This piece hooks one half of a compressed-air hose coupling to an identical piece on the other half. Distances run back from its front face.

- 42 mm between the claws' lips, 63 mm over the claws, right closing.
- Twist of 45 degrees at most to a hard stop, even with the faces pressed together. It must not twist back unless the heads first move at least 1 mm closer.
- The partner may start 1 mm off centre.
- A 33.7 mm collar slides inside. Its rear rests at 9.5 mm and moves 6.5 mm forward; it must not escape backwards.
- A hollow M32 × 1.5 screw follows the collar from behind. Its 39.5 mm step must stop against this piece at 20 mm.
- A sleeve of 39.5 mm bore on the screw reaches forward to 12.5 mm.
- 1,130 N on one lip, or 815 N on one seat behind the face.
- Building sites, drops, rain. 20,000 a year.

The lips overhang slots, so I sand cast the head in ductile iron, with one core for slots, notches and bore. It bends where grey iron would crack in a drop. The parting runs through the axis and both claws.

Two 3 mm ledges hook into the partner's 6.5 mm slots. Each has a 1.5 mm cam that lies in the partner's notch, so the heads must close by 1.5 mm to release. A 3.5 mm lug behind each notch ends the twist after about 35 degrees. The ledges' leading corners are cut back about 1.4 mm to centre the partner.

With 815 N on one ledge, the root sees 815 × 2.5 / (6.5 × 3² / 6) = 210 MPa, below a yield of about 250.

Face, bore, thread, skirt and crowns are turned. The 34 mm bore ends in a shoulder at 9.5 mm, which holds the collar. The 37.5 mm skirt clears the sleeve by 1 mm all round and ends at 20 mm as the screw's stop.

The part in CadQuery (millimetres):

```python
"""Claw head."""

import math
import cadquery as cq

LOCK_D = 32
STROKE = 6.5
EDGE = 0.3  # broken edges
CLAW_SPACING, OVER_CLAWS, CLAW_W = 42, 63, 18
CLAW_CENTRE, CLAW_EDGE_R = (18.5, -0.4), 1.5
CLAW_SECTIONS = [(0, 12.3, 12.1), (CLAW_W / 4, 11.7, 12), (CLAW_W / 2, 9.8, 11.8)]
CROWN_D, CROWN_H, CROWN_TAPER = 4, 2.5, 58  # pad on each claw's back
SLOT_W, SLOT_D, SLOT_R = 6.5, 49, 1
BODY_D, BODY_L = 39.5, 11.8
SKIRT_D = 37.5
GUIDE_D = 34
LEDGE_D, LEDGE_T = 47, 3
LEAD_IN = 1.5  # on each ledge's leading corner: draws a partner that starts off centre into the slot
CAM_R, CAM_H, STOP_AT = 2.2, 1.5, 12.3  # safety cam and low stop on each ledge's back
NOTCH_R, NOTCH_D = 2.5, LEDGE_D + 1  # takes the partner's cam
LUG_H, LUG_TOP, LUG_FOOT = 3.5, 1.5, 5
PAD_D, PAD_H, PAD_AT = 3.4, 0.4, (-21.3, 5.2)  # round pad on one claw's side
CAST_R, DRAFT = 0.7, 1.5
SEAL_H = 4
SEAL_BACK = 0.7  # from the head's face back to the seal in the collar's front, with the screw backed off
SLEEVE_L = 17  # of the hollow screw, from its front end to its step
COLLAR_L = 7.3
GROOVE_DEPTH = 2.5
STEM_X = SEAL_BACK + SEAL_H - GROOVE_DEPTH
NUT_X = STEM_X + COLLAR_L
HEAD_L = NUT_X + SLEEVE_L - STROKE  # the skirt's end is the screw's forward stop


def edges_at(part, d, low, high):
    """The edges of a part that lie on the cylinder of diameter d, with their middles between two heights."""
    return part.edges().filter(
        lambda e: all(abs(math.hypot(*e.positionAt(t).toTuple()[:2]) - d / 2) < 0.001 for t in (0, 0.5, 1))
        and low < e.positionAt(0.5).z < high
    )


def half_turn(part):
    """The part's opposite number across the head's axis."""
    return part.rotate((0, 0, 0), (0, 0, 1), 180)


def make_lug():
    """The stop on a claw's lip: square toward the notch, and sloping away behind."""
    top = LUG_H - SLOT_W
    length = SLOT_D / 2 + 1
    return (
        cq.Workplane("YZ")
        .polyline([(NOTCH_R, -SLOT_W), (NOTCH_R + LUG_FOOT, -SLOT_W), (NOTCH_R + LUG_TOP, top), (NOTCH_R, top)])
        .close()
        .extrude(length)
        .edges(cq.selectors.NearestToPointSelector((length / 2, NOTCH_R + LUG_TOP, top)))
        .fillet(CAST_R)
    )


def make_claw_room():
    """What the claws leave free for the partner's body, ledges and cams, up to the stop lugs."""
    lug = make_lug()
    slot = cq.Workplane("XY").circle(SLOT_D / 2).extrude(-SLOT_W).edges("%CIRCLE").fillet(SLOT_R)
    notch = (
        cq.Workplane("XY")
        .cylinder(NOTCH_D, NOTCH_R)
        .rotate((0, 0, 0), (0, 1, 0), 90)
        .translate((0, 0, -SLOT_W + CAM_R - CAM_H))
    )
    between = cq.Workplane("XY", origin=(0, 0, -SLOT_W)).cylinder(2 * SLOT_W, CLAW_SPACING / 2)
    return slot.union(notch).cut(lug).cut(half_turn(lug)).union(between)


def make_claw():
    """One claw's crowned back, before its slot is taken out."""
    x, z = CLAW_CENTRE
    sections = [
        cq.Workplane("XZ", origin=(x, -y, z)).ellipse(length, height, rotation_angle=90).val()
        for y, height, length in [(-y, *rest) for y, *rest in CLAW_SECTIONS[:0:-1]] + CLAW_SECTIONS
    ]
    claw = cq.Workplane(obj=cq.Solid.makeLoft(sections)).faces("|Y").edges().fillet(CLAW_EDGE_R)
    crown = cq.Solid.makeCone(
        CROWN_D / 2,
        CROWN_D / 2 + CROWN_H * math.tan(math.radians(CROWN_TAPER)),
        CROWN_H,
        cq.Vector(OVER_CLAWS / 2, 0, z),
        cq.Vector(-1, 0, 0),
    )
    return claw.union(cq.Workplane(obj=crown))


def make_ledge():
    """A quarter ledge with the safety cam at its free end and the stop further on, drafted from the parting."""
    reach, cam_z = LEDGE_D / 2 + 1, LEDGE_T + CAM_H - CAM_R
    grow = LEDGE_D / 2 * math.tan(math.radians(DRAFT))  # the sizes hold at the rim, and grow toward the parting
    cam_r = CAM_R + grow
    ledge = (
        cq.Workplane("XZ")
        .polyline([(0, -1), (reach, -1), (reach, LEDGE_T + grow), (0, LEDGE_T + grow)])
        .close()
        .extrude(reach, taper=DRAFT)
    )
    cam = (
        cq.Workplane("XZ")
        .moveTo(-cam_r, -1)
        .lineTo(cam_r, -1)
        .lineTo(cam_r, cam_z)
        .threePointArc((0, cam_z + cam_r), (-cam_r, cam_z))
        .close()
        .extrude(reach, taper=DRAFT)
    )
    stop = cq.Workplane("XZ", origin=(STOP_AT, 0, cam_z)).circle(cam_r).extrude(reach, taper=DRAFT)
    rim = cq.Workplane("XY").circle(LEDGE_D / 2).extrude(BODY_L).faces("<Z").edges().fillet(CAST_R)
    # Lead-in
    lead_in = (
        cq.Workplane("XY")
        .polyline([
            (0, -LEDGE_D / 2 - 0.1),
            (-2 * CAM_R, 2 * LEAD_IN - LEDGE_D / 2),
            (-2 * CAM_R, -LEDGE_D / 2 - 0.1),
        ])
        .close()
        .extrude(BODY_L)
    )
    return ledge.union(cam).union(stop).intersect(rim).cut(lead_in)


def make_head_body():
    """Body, claws and ledges as cast, without skirt and bore."""
    claw, room, ledge = make_claw(), make_claw_room(), make_ledge()
    body = (
        cq.Workplane("XY")
        .cylinder(BODY_L, BODY_D / 2, centered=(True, True, False))
        .faces("<Z")
        .edges()
        .fillet(CAST_R)
    )
    for part in (claw, ledge):
        body = body.union(part).union(half_turn(part))
    body = body.cut(room)
    # Rounded tips, and fillets at the roots of claws and ledges
    body = edges_at(body, CLAW_SPACING, -BODY_L - SLOT_W, -SLOT_W - NOTCH_R).fillet(CAST_R)
    body = edges_at(body, BODY_D, 1.1 * CAST_R, BODY_L).fillet(CAST_R)
    pad = (
        cq.Workplane("XZ", origin=(0, -CLAW_W / 2, 0))
        .center(*PAD_AT)
        .circle(PAD_D / 2)
        .extrude(PAD_H, taper=30)
    )
    return body.union(pad)


body = make_head_body()
turned = cq.Workplane("XY", origin=(0, 0, -HEAD_L)).circle(OVER_CLAWS / 2).extrude(HEAD_L + BODY_L)
skirt = (
    cq.Workplane("XY", origin=(0, 0, BODY_L))
    .circle(SKIRT_D / 2)
    .extrude(HEAD_L - BODY_L)
    .faces(">Z")
    .edges()
    .chamfer(EDGE)
)
# Guide bore for the collar, the shoulder that keeps it captive, and the thread
bore = (
    cq.Workplane("XZ")
    .polyline([
        (0, -EDGE), (GUIDE_D / 2 + 2 * EDGE, -EDGE), (GUIDE_D / 2, EDGE), (GUIDE_D / 2, NUT_X), (LOCK_D / 2, NUT_X),
        (LOCK_D / 2, HEAD_L), (0, HEAD_L),
    ])
    .close()
    .revolve(360, (0, 0, 0), (0, 1, 0))
)
head = body.intersect(turned).union(skirt).cut(bore)  # the crown pads are turned

result = head
```
